- 2,400 a year; the same part serves above and below each arm tube.
- Job: hold the root of a drone's arm between two frame plates.
- Datum: tube axis, with x measured outward from the aircraft's centre.
- Tube: 40 mm outside, starting at x = 72, with a 3.2 mm upright hole at x = 93.
- Plates: inner faces at z = ±24. Each has 4.5 mm holes at x = 76 and 110, y = ±24.5, and a 3.4 mm hole at x = 93, y = 0.
- Room along the tube: x = 62 to 145.
- Load: 178 N of rotor thrust at x = 675, and 6.7 N m of rotor torque about the upright. The arm folds down at a hinge further out; if it is dropped, it strikes its stop there with some 210 N m, which the tube brings to the clamp.
- The rotor must stand upright and at its set distance after a tube change.
- Inside a closed shell; some damp.

Thrust puts 178 N x 582 mm = 104 N m on the middle of the clamp. Across bolt rows 34 mm apart that is 3.0 kN, or 1.5 kN per M4 bolt. A dropped arm's 210 N m is twice as much: 6.2 kN, or 3.1 kN per bolt. An M4 bolt in A2-70 stainless yields at 3.9 kN, so the bolts must be of that class or stronger.

Everything but the holes is constant along the tube, so I extrude the section in 6061-T6 and saw it to 50 mm. The bore is 40 mm, to the tube's size. Each half stops 0.5 mm short of the tube's axis, so the bolts close on the tube before the halves meet.

Voids beside the bore leave a 2.5 mm ring round the tube, a 2.5 mm roof against the plate and 2 mm side walls. The bolts pass through these voids.

An M3 thread at x = 93 runs through to the bore. A screw from the plate enters the tube's hole there and sets both distance and turn.

The part in CadQuery (millimetres):

```python
"""Root clamp."""

import cadquery as cq

TUBE_D = 40
CLEAR = {3: 3.4, 4: 4.5, 5: 5.5}
CLAMP_Z = 24  # the plates' inner faces, above and below the arm axes
CLAMP_FROM, CLAMP_TO, CLAMP_Y, CLAMP_GAP = 68, 118, 29, 1
CLAMP_MID = (CLAMP_FROM + CLAMP_TO) / 2
CLAMP_LENGTH = CLAMP_TO - CLAMP_FROM
CLAMP_BOLTS = [(x, y) for x in (76, 110) for y in (-24.5, 24.5)]

section = cq.Workplane("YZ", origin=(CLAMP_FROM, 0, 0))
top = cq.Workplane("XY", origin=(0, 0, CLAMP_Z))

voids = (
    section.center(0, (5 + CLAMP_Z - 2.5) / 2)
    .rect(2 * (CLAMP_Y - 2), CLAMP_Z - 2.5 - 5)
    .extrude(CLAMP_LENGTH)
    .cut(section.circle(TUBE_D / 2 + 2.5).extrude(CLAMP_LENGTH))
    .edges("|X")
    .fillet(1)
)

bolts = top.pushPoints(CLAMP_BOLTS).circle(CLEAR[4] / 2).extrude(-CLAMP_Z)
tapped = top.center(CLAMP_MID, 0).circle(3 / 2).extrude(-6)

clamp = (
    section.center(0, (CLAMP_GAP / 2 + CLAMP_Z) / 2)
    .rect(2 * CLAMP_Y, CLAMP_Z - CLAMP_GAP / 2)
    .extrude(CLAMP_LENGTH)
    .edges("|X")
    .fillet(0.5)
    .cut(voids)
    .cut(section.circle(TUBE_D / 2).extrude(CLAMP_LENGTH))
    .cut(bolts)
    .cut(tapped)
)

result = clamp
```
